A short shaft carries the drive of a robot's last axis through the wrist pivot, from a belt pulley outside to a mitre gear inside. Distances run outward from the inner face of the inner bearing.

- Bearings: two 6900 (10 x 22 x 6) at 0 to 6 and 17 to 23, inner rings pressed on. The outer one goes on first; both come from the gear's end.
- Mitre gear: Ø8 bore with a flat 3.5 mm from the axis; the bore's floor is at −7.5, and the hub's back at 0.
- Pulley: same bore and flat, from 25 to a floor at 39.
- Gear and pulley are each held by an M3 x 8 screw through the floor.
- Up to 7,500 rpm and 0.72 N m, reversing; belt pull 170 N.
- 400 a year.

The loads are small: 170 N at 8 mm from its root bends the 8 mm end to about 30 MPa. Fit and wear decide the design. Toughened 42CrMo4 keeps the edges of the flats from bruising as the torque reverses.

One journal of 10.005 mm carries both bearings and is ground in one pass, so they run on one axis. A Ø12 collar beyond it stops the outer bearing. It touches only the inner ring, so the seal and outer ring run free.

Both ends step down to 7.97 mm for the gear and pulley bores, with flats 3.5 mm from the axis. The shaft is 46.5 mm long, so each end meets the floor of its bore. The M3 screws, in threads 8 mm deep, pull gear and pulley against those ends. The pulley stands 0.3 mm clear of the collar, and its flat on the shaft runs on to the collar, at 24.7. A flat that ended at 25, just where the pulley's bore begins, could within tolerance stop the pulley first, and on one side only. As it is, only the shaft's end stops the pulley. The gear has no such gap in the brief: its hub's back and the inner bearing's ring both lie at 0. Within tolerance the hub can meet the ring first, and its screw then squeezes both bearings through their balls. A longer shaft would open a gap, but would push the gear out of its place in mesh. So I ask the gear's designer to take 0.2 mm off the hub's back before the gears are made, and to leave the bore's floor at −7.5. The hub then ends at −0.2, clear of the ring and of the end of the shaft's flat, and only the shaft's end stops the gear.

CAD program (build123d, mm):

```python
"""Cross shaft, along z. The inner face of the inner bearing, from which the brief measures, is at z = 56; +z points outward, to the pulley."""

import math
from typing import NamedTuple
from build123d import *

LEAD_IN = 0.5
PITCH = {3: 0.5, 4: 0.7, 5: 0.8, 6: 1.0, 8: 1.25, 10: 1.5, 12: 1.75, 16: 1.5}  # M16 is a gland thread
CENTRE = ((0, 0),)


def facing(way, x=0, y=0, z=0):
    """A plane at (x, y, z) that looks along way. Its own x is the piece's x, or y if it looks along x."""
    normal = Vector(*(float(way[0] + "1") * (way[1] == axis) for axis in "XYZ"))
    return Plane((x, y, z), x_dir=(0, 1, 0) if way[1] == "X" else (1, 0, 0), z_dir=normal)


def polar(radius, angle):
    return radius * math.cos(math.radians(angle)), radius * math.sin(math.radians(angle))


def ring(pcd, count, start=0):
    return [polar(pcd / 2, start + 360 * k / count) for k in range(count)]


def corners(*points):
    """Wheels (x, y, r) that round the corners (x, y, r) of an anticlockwise polygon; r < 0 in a hollow corner."""
    wheels = []
    for k, (x, y, r) in enumerate(points):
        u, v = ((Vector(*points[j % len(points)][:2]) - Vector(x, y)).normalized() for j in (k - 1, k + 1))
        centre = Vector(x, y) + (u + v) * (r / u.cross(v).length)
        wheels.append((centre.X, centre.Y, r if v.cross(u).Z > 0 else -r))
    return wheels


def oblong(x0, x1, y0, y1, r):
    return corners((x0, y0, r), (x1, y0, r), (x1, y1, r), (x0, y1, r))


def tangents(wheels):
    """The straight runs of a line laid anticlockwise round wheels (x, y, r); it passes inside those with r < 0."""
    runs = []
    for (x0, y0, r0), (x1, y1, r1) in zip(wheels, [*wheels[1:], wheels[0]]):
        heading = math.atan2(y1 - y0, x1 - x0) + math.asin((r0 - r1) / math.hypot(x1 - x0, y1 - y0))
        out = Vector(math.sin(heading), -math.cos(heading))
        runs.append((Vector(x0, y0) + out * r0, Vector(x1, y1) + out * r1))
    return runs


def outline(wheels):
    """A closed wire of lines and arcs round the wheels."""
    if len(wheels) == 1:
        return Wire.make_circle(wheels[0][2], Plane((*wheels[0][:2], 0)))
    runs, edges = tangents(wheels), []
    for (a, b), (c, _) in zip(runs, [*runs[1:], runs[0]]):
        edges += [Edge.make_line(a, b), Edge.make_tangent_arc(b, (b - a).normalized(), c)]
    return Wire(edges)


def prism(plane, wheels, height):
    return Solid.extrude(plane * Face(outline(wheels)), plane.z_dir * height)


def turned(profile, plane=Plane.XY):
    """A solid of revolution about the plane's z, from (diameter, z) or (diameter, z, corner radius)."""
    with BuildPart() as body:
        with BuildSketch(Plane.XZ) as half:
            Polygon(*[(p[0] / 2, p[1]) for p in profile], align=None)
            for d, z, r in (p for p in profile if len(p) == 3):
                fillet(half.vertices().sort_by_distance((d / 2, z, 0))[0], r)
        revolve(axis=Axis.Z)
    return plane * body.part.solid()


def rod(d, z0, z1, plane=Plane.XY, at=(0, 0)):
    return Solid.make_cylinder(d / 2, abs(z1 - z0), plane.shift_origin(plane.from_local_coords(at)).offset(min(z0, z1)))


def sleeve(bore, d, z0, z1, plane=Plane.XY):
    return turned([(bore, z0), (d, z0), (d, z1), (bore, z1)], plane)


def block(x0, x1, y0, y1, z0, z1):
    return Solid.make_box(x1 - x0, y1 - y0, z1 - z0, Plane((x0, y0, z0)))


def places(plane, spots=CENTRE):
    return [plane.location * Pos(x, y) for x, y in spots]


class Cut(NamedTuple):
    """A machined feature below a plane that looks out of the metal, at each of its spots.
    face: stock up to depth above the plane comes off, within size = (x, y), or round between size = [inner, outer]; a spigot is finished at the inner size.
    bore, seat: round and flat-bottomed; a seat is finished to H7 and has a lead-in; core: the hole that is there before.
    back face: a round face about a bore of diameter core, which the cutter reaches through that bore.
    pocket: size = (x, y, corner radius). drill, ream: plain holes. tap: size M, threaded to depth. clear: as far above the plane."""

    kind: str
    on: Plane
    size: object
    depth: float
    spots: object = CENTRE
    core: float = 0
    clear: float = 0


def drilled(cut):
    """Diameter and depth of the drilled hole; it lies under a thread or a reamed bore."""
    if cut.kind == "tap":
        return round(cut.size - PITCH[cut.size], 1), cut.depth + 2.5 * PITCH[cut.size]
    return (round(cut.size - (0.2 if cut.size < 13 else 0.5), 1), cut.depth + 0.52) if cut.kind == "ream" else (cut.size, cut.depth)


def cutter(cut):
    """The room that a feature takes, about its own spot."""
    size, depth, top = cut.size, cut.depth, cut.clear + 0.5
    if cut.kind == "back face":
        return rod(size, 0, depth)
    if cut.kind in ("face", "spigot"):
        return sleeve(*size, 0, depth) if isinstance(size, list) else block(-size[0] / 2, size[0] / 2, -size[1] / 2, size[1] / 2, 0, depth)
    if cut.kind == "pocket":
        return prism(Plane.XY.offset(-depth), oblong(-size[0] / 2, size[0] / 2, -size[1] / 2, size[1] / 2, size[2]), depth + top)
    if cut.kind == "seat":
        return turned([(0, top), (size + 2 * LEAD_IN, top), (size + 2 * LEAD_IN, 0), (size, -LEAD_IN), (size, -depth), (0, -depth)] if not cut.clear else [(0, top), (size, top), (size, -depth), (0, -depth)])
    if cut.kind in ("tap", "ream"):
        core, deep = drilled(cut)
        return turned([(0, top), (size, top), (size, -depth), (core, -depth), (core, -deep), (0, -deep - 0.3 * core)])
    return turned([(0, top), (size, top), (size, -depth), (0, -depth - 0.3 * size * (cut.kind != "bore"))])


def machine(cuts):
    """Takes the features out of the piece that is being built."""
    for cut in cuts.values():
        room = cutter(cut)
        add([place * room for place in places(cut.on, cut.spots)], mode=Mode.SUBTRACT)


class Servo(NamedTuple):
    """AC servo motor with brake and encoder: flange face at z = 0, shaft toward -z, plugs toward +x."""

    side: float
    pcd: float
    screw: int
    pilot: float
    flange: float
    body: float
    cap_d: float
    cap: float
    shaft_d: float
    shaft: float
    end_screw: int
    notch: float
    grams: int

    @property
    def bolts(self):
        return ring(self.pcd, 4, 45)


SERVO_40 = Servo(40, 46, 4, 30, 6, 88, 26, 24, 8, 25, 3, 8, 600)  # 100 W, 0.32 N m
FIT = 0.03
K5 = 0.005
MOTOR_SEAT_Y = 70
TRUNNION_Y = 69  # inner face of the larger bearing in which the wrist turns
TOWER_Y = -40
SMALL_BEARING = (10, 22, 6)  # 6900 with two seals
MITRE_BACK = 16
MITRE_NOSE = 7
STUB_D = 8
STUB_FLAT = 3.5
TRUNNION_Z = (MITRE_BACK - TOWER_Y, TRUNNION_Y + 10)
SMALL_JOURNAL = SMALL_BEARING[0] + K5
PULLEY_Y, STUB_END = 81, MOTOR_SEAT_Y + SERVO_40.shaft  # a wrist pulley's inner face, and the end of its shaft
STUB = STUB_D - FIT
CROSS_Z = MITRE_NOSE + 1.5 - TOWER_Y
CROSS_SHAFT = {"outside": [(STUB - 0.6, CROSS_Z), (STUB, CROSS_Z + 0.3), (STUB, TRUNNION_Z[0] + 0.2), (9.4, TRUNNION_Z[0] + 0.2), (SMALL_JOURNAL, TRUNNION_Z[0] + 0.5), (SMALL_JOURNAL, TRUNNION_Z[1]), (12, TRUNNION_Z[1]), (12, PULLEY_Y - 0.3), (STUB, PULLEY_Y - 0.3), (STUB, STUB_END - 0.3), (STUB - 0.6, STUB_END)]}
cross_shaft_cuts = {
    "gear flat": Cut("face", facing("+X", STUB_FLAT, 0, TRUNNION_Z[0] - 6), (20, 12), 1),
    "pulley flat": Cut("face", facing("+X", STUB_FLAT, 0, PULLEY_Y + 7.7), (20, 16), 1),  # it runs on to the collar, so its end can't stop the pulley
    "gear screw": Cut("tap", facing("-Z", z=CROSS_Z), 3, 8),
    "pulley screw": Cut("tap", facing("+Z", z=STUB_END), 3, 8),
}
MODULE = 1
BACKLASH = 0.06
SPUR_Z = (-91, -81)


def spur(teeth):
    """Involute teeth, the first on +x."""
    pitch, base = MODULE * teeth / 2, MODULE * teeth / 2 * math.cos(math.radians(20))
    root, tip = pitch - 1.25 * MODULE, pitch + MODULE
    involute = lambda r: math.tan(a := math.acos(min(base / r, 1))) - a
    half = lambda r: math.degrees((math.pi * MODULE / 2 - BACKLASH) / (2 * pitch) + involute(pitch) - involute(r))
    radii, edges = (root, pitch - 0.3 * MODULE, tip), []
    for k in range(teeth):
        rise, fall, after = ([polar(r, 360 * j / teeth + way * half(r)) for r in radii] for j, way in ((k, -1), (k, 1), (k + 1, -1)))
        edges += [Edge.make_three_point_arc(*rise), Edge.make_line(rise[2], fall[2]), Edge.make_three_point_arc(*fall[::-1]), Edge.make_line(fall[0], after[0])]
    return Face(Wire(edges))


shape = CROSS_SHAFT
cuts = cross_shaft_cuts
teeth = 0

outside = shape["outside"]
with BuildPart() as piece:
    add(turned([*outside, *shape.get("inside", [(0, outside[0][1]), (0, outside[-1][1])])[::-1]]))
    if teeth:
        with BuildSketch(Plane.XY.offset(SPUR_Z[0])):
            Circle(teeth * MODULE)
            add(spur(teeth), mode=Mode.SUBTRACT)
        extrude(amount=SPUR_Z[1] - SPUR_Z[0], mode=Mode.SUBTRACT)
    machine(cuts or {})

result = piece.part
```
